- The pin joins a mop handle's fork to the link below it, and the fork swings on it. It goes in from the front by hand, and can be taken out for repair.
- Distances from the fork's front face:
  - front cheek, 0 to 4.45 mm, hole 9.2 mm; a notch 2.2 mm wide and 3.2 mm deep reaches 5.9 mm from the axis, toward the handle
  - link's eye, 4.7 to 16.3 mm, narrowest bore 8.91 mm, which grips the split shank so that the fork doesn't flop when it has no handle
  - rear cheek, 16.55 to 19 mm, hole 8 mm, then a recess 11 mm wide to 21 mm
- Push: 100 N along the handle.
- Steering: 3 Nm about the handle, or about 190 N sideways at each cheek.
- Dry or damp rooms.
- 50,000 needed a year.

A snap pin needs no second piece, and no tool to fit it. PA6 suits legs that must bend and still carry load. The mould splits lengthwise through barbs and key, so it needs no slide.

The shank is 9 mm through the front cheek and eye, then 7.8 mm in the rear cheek. A 1.8 mm slot splits the tail into two legs, which leaves 6 mm to bear the steering load: 190 / (6 × 2.45) = 13 MPa. The barbs are 8.9 mm across, so they pass the eye freely but stand 0.45 mm past the rear hole on each side. Bending a leg that far over 13 mm strains it about 3 × 3.6 × 0.45 / (2 × 13²) = 1.4%.

The legs are strong edge-on and weaker flat-on. A key under the head, 2 mm wide, fits the notch and keeps them edge-on to the steering load. The domed head is 15.6 mm wide. Behind it, two side pockets core the shank down to a 2 mm web.

The part in CadQuery (millimetres):

```python
"""Pivot pin. The fork's front face is at z = 0, the shank runs from there towards -Z, and +Y points toward the handle."""

import cadquery as cq

DRAFT = 1
PLAY, SIDE_PLAY = 0.2, 0.25  # on a pivot's diameter, and at each of its faces
LINK_T = 11.6
FORK_T = 21
GAP = LINK_T + 2 * SIDE_PLAY
SINK = 2
HEAD_R, HEAD_RIM, HEAD_H = 7.8, 0.8, 1.8
PIN_D, TAIL_D, BARB_D, BARB_LAND, BARB_L = 9, 7.8, 8.9, 0.4, 2  # the barbs pass freely through the link's eye
SLOT_W, SLOT_L, PIN_WEB = 1.8, 13, 2
KEY_W, KEY_H, KEY_L = 2, 1.2, 3  # keeps the legs edge-on to the steering torque
PIN_L, PIN_GRIP = (FORK_T + GAP) / 2 - PLAY, FORK_T - SINK + PLAY / 2

r, tail, root = PIN_D / 2, TAIL_D / 2, SLOT_L - PIN_GRIP

# one splits the tail; the other cores the shank down to a web
split = (
    cq.Workplane("YZ", origin=(0, 0, root - SLOT_L))
    .placeSketch(cq.Sketch().rect(SLOT_W, 2 * SLOT_L).vertices().fillet(SLOT_W / 3))
    .extrude(PIN_D, taper=-DRAFT)
)
core_l = -root - PIN_WEB - 0.5
core = (
    cq.Workplane("YZ", origin=(PIN_WEB / 2, 0, root + PIN_WEB + core_l / 2))
    .placeSketch(cq.Sketch().rect(SLOT_W, core_l).vertices().fillet(SLOT_W / 3))
    .extrude(r, taper=-DRAFT)
)
slots = split.union(core).mirror("YZ", union=True)

# head, shank and tail
rise = HEAD_H - HEAD_RIM
dome_r = (HEAD_R**2 + rise**2) / (2 * rise)
pin = (
    cq.Workplane("XZ")
    .moveTo(0, HEAD_H)
    .radiusArc((HEAD_R, HEAD_RIM), dome_r)
    .lineTo(HEAD_R, 0)
    .lineTo(r, 0)
    .lineTo(r, 1 - PIN_L)
    .lineTo(tail, -PIN_L)
    .lineTo(tail, -PIN_GRIP)
    .lineTo(0, -PIN_GRIP)
    .close()
    .revolve(360, (0, 0, 0), (0, 1, 0))
    .faces(">Z")
    .edges("<Z")
    .fillet(HEAD_RIM / 2)
)

# barbs: a slot-shaped end with a tapered tip, rounded towards +Y and -Y
reach = (BARB_D - TAIL_D) / 2
tip = tail - reach - PLAY
flank = [(tail, -PIN_GRIP), (tail, -PIN_GRIP - BARB_LAND), (tip, -PIN_GRIP - BARB_L)]
barb_end = (
    cq.Workplane("XZ", origin=(0, reach, 0))
    .polyline([(0, -PIN_GRIP), *flank, (0, -PIN_GRIP - BARB_L)])
    .close()
    .revolve(180, (0, 0, 0), (0, 1, 0))
)
barbs = (
    cq.Workplane("XZ")
    .polyline(flank + [(-x, z) for x, z in reversed(flank)])
    .close()
    .extrude(reach, both=True)
    .union(barb_end)
    .union(barb_end.mirror("XZ"))
)

key = cq.Workplane("XY", origin=(0, r, -KEY_L / 2)).box(KEY_W, 2 * KEY_H, KEY_L)

result = pin.union(barbs).union(key).cut(slots)
```
